Design the endless track that links one side's wheels on a pool robot. Positions are (x, z) in mm from the floor under the robot's centre.
- End wheels at (±169, 42): 18 grooves on a 55.7 drum.
- Drive pulley at (0, 102): 20 grooves on a 62.4 drum.
- Grooves are 3.3 deep.
- Two plain guide wheels at (±66, 88), 32 diameter, press on the track's outside.
- All centres are fixed. Flanges leave 26.5 of width.
- The pulley gives 2 N·m, 4 N·m at peak, at 50 rpm.
- On level floor the brushes carry the robot, so the track stays at least 4 above it. It should grip when the robot hangs on a step's edge.
- Owners fit it by hand. Sand, chlorinated water.
- 40,000 a year.

With fixed centres, the track has to supply its own tension, so it must stretch a little and hold. TPU stretches and resists grit, but it holds only in part: kept stretched, it relaxes and can lose a third of its tension or more. It has to be an ether grade, as ester grades break down in water.

The way round the wheels is about 938 mm. Ninety teeth close it, and the loop is moulded 1.5% shorter, about 924 mm. With a back of 24 x 4 mm and a modulus near 28 MPa, that gives 96 x 28 x 0.015 = 40 N when new. The owner can lever it on.

Peak torque pulls with 4 / 0.033 = 120 N, or 1.3 MPa in the back. About seven teeth share it on the pulley, though the slack run then loses its tension, which needs a test. The slack run gives up about half the pull. At 2 N·m that is 30 N, so a new track keeps 10 N there, but one relaxed by a third, to 27 N, keeps none. The test must therefore include a relaxed track at 2 N·m.

The teeth are 3 mm high, 0.3 mm less than the grooves. Every second tooth has a 4 mm lug outside, for edges. The lugs pass 6 mm above a level floor.

It is injection moulded as a closed loop in the shape of its way, so there is no joint to fail.

The model, in build123d:

```python
"""Track. The loop at its free length, which is levered on over the wheels.
X and Y here are the brief's x and z; the width runs along Z, from 0."""

import math
from build123d import *

ROLLER_X, ROLLER_Z = 169, 42
TRACK_W = 24
TRACK_T = 4
TRACK_TEETH = 90
TOOTH_H = 3
LUG_H = 4
TRACK_STRETCH = 0.015  # the loop is this much shorter than its way, which gives it about 40 N of tension
WHEEL_TEETH = 18
PULLEY_Z = 102
PULLEY_TEETH = 20
GUIDE_X = 66
GUIDE_Z = 88
GUIDE_D = 32


def track_bends(pitch, bite=0.0):
    """The pitch line, from the middle of the lower run: for each wheel its centre, its radius (negative if the back rides on it), and the angles at which the track meets and leaves it.
    With a bite, the line lies that far into every wheel."""
    wheel, pulley, guide = WHEEL_TEETH * pitch / math.tau - bite, PULLEY_TEETH * pitch / math.tau - bite, bite - (GUIDE_D / 2 + LUG_H + TRACK_T / 2)
    wheels = [(ROLLER_X, ROLLER_Z, wheel), (GUIDE_X, GUIDE_Z, guide), (0, PULLEY_Z, pulley), (-GUIDE_X, GUIDE_Z, guide), (-ROLLER_X, ROLLER_Z, wheel)]
    leave = [math.atan2(b[1] - a[1], b[0] - a[0]) - math.acos((a[2] - b[2]) / math.dist(a[:2], b[:2])) for a, b in zip(wheels, wheels[1:] + wheels[:1])]
    return [(x, z, r, leave[k - 1], leave[k - 1] + math.copysign(1, r) * (math.copysign(1, r) * (leave[k] - leave[k - 1]) % math.tau)) for k, (x, z, r) in enumerate(wheels)]


def on_bend(bend, angle, out=0.0):
    return (bend[0] + (bend[2] + out) * math.cos(angle), bend[1] + (bend[2] + out) * math.sin(angle))


def track_stations(pitch, bite=0.0):
    """How far along the pitch line each bend begins and ends, and the whole length."""
    bends, run, spans = track_bends(pitch, bite), ROLLER_X, []
    for bend, following in zip(bends, bends[1:] + bends[:1]):
        spans.append((run, run + bend[2] * (bend[4] - bend[3])))
        run = spans[-1][1] + math.dist(on_bend(bend, bend[4]), on_bend(following, following[3]))
    return spans, run - ROLLER_X


PITCH, TRACK_BITE = 10, 0
for _ in range(20):  # the pitch at which a whole number of teeth closes the stretched loop
    PITCH = track_stations(PITCH)[1] / TRACK_TEETH
FREE_PITCH = PITCH * (1 - TRACK_STRETCH)
for _ in range(20):  # at its free length the loop lies this far into the wheels that it presses on
    TRACK_BITE += (track_stations(PITCH, TRACK_BITE)[1] - TRACK_TEETH * FREE_PITCH) / (2 * math.tau)
BENDS, SPANS = track_bends(PITCH, TRACK_BITE), track_stations(PITCH, TRACK_BITE)[0]


def on_track(run):
    """The place on the pitch line after that length, with Y pointing out of the loop."""
    bend, (start, end) = next(((b, s) for b, s in zip(BENDS, SPANS) if run <= s[1]), (BENDS[-1], SPANS[-1]))
    on_arc = min(max(run, start), end)
    angle = bend[3] + (on_arc - start) / bend[2]
    x, z = on_bend(bend, angle)
    return Location((x - (run - on_arc) * math.sin(angle), z + (run - on_arc) * math.cos(angle)), math.degrees(angle) - 90)


def track_loop(out):
    with BuildSketch() as loop:
        with BuildLine():
            for bend, following in zip(BENDS, BENDS[1:] + BENDS[:1]):
                ThreePointArc(*[on_bend(bend, angle, out) for angle in (bend[3], (bend[3] + bend[4]) / 2, bend[4])])
                Line(on_bend(bend, bend[4], out), on_bend(following, following[3], out))
        make_face()
    return loop.sketch


back = TRACK_T / 2
with BuildPart() as track:
    with BuildSketch():
        add(track_loop(back))
        add(track_loop(-back), mode=Mode.SUBTRACT)
        with Locations(*[on_track(k * FREE_PITCH) for k in range(TRACK_TEETH)]):
            Polygon((2.6, -back + 0.8), (-2.6, -back + 0.8), (-1.5, -back - TOOTH_H), (1.5, -back - TOOTH_H), align=None)
        with Locations(*[on_track(k * FREE_PITCH) for k in range(0, TRACK_TEETH, 2)]):
            Polygon((-3.1, back - 0.8), (3.1, back - 0.8), (1.8, back + LUG_H), (-1.8, back + LUG_H), align=None)
    extrude(amount=TRACK_W)

result = track.part
```
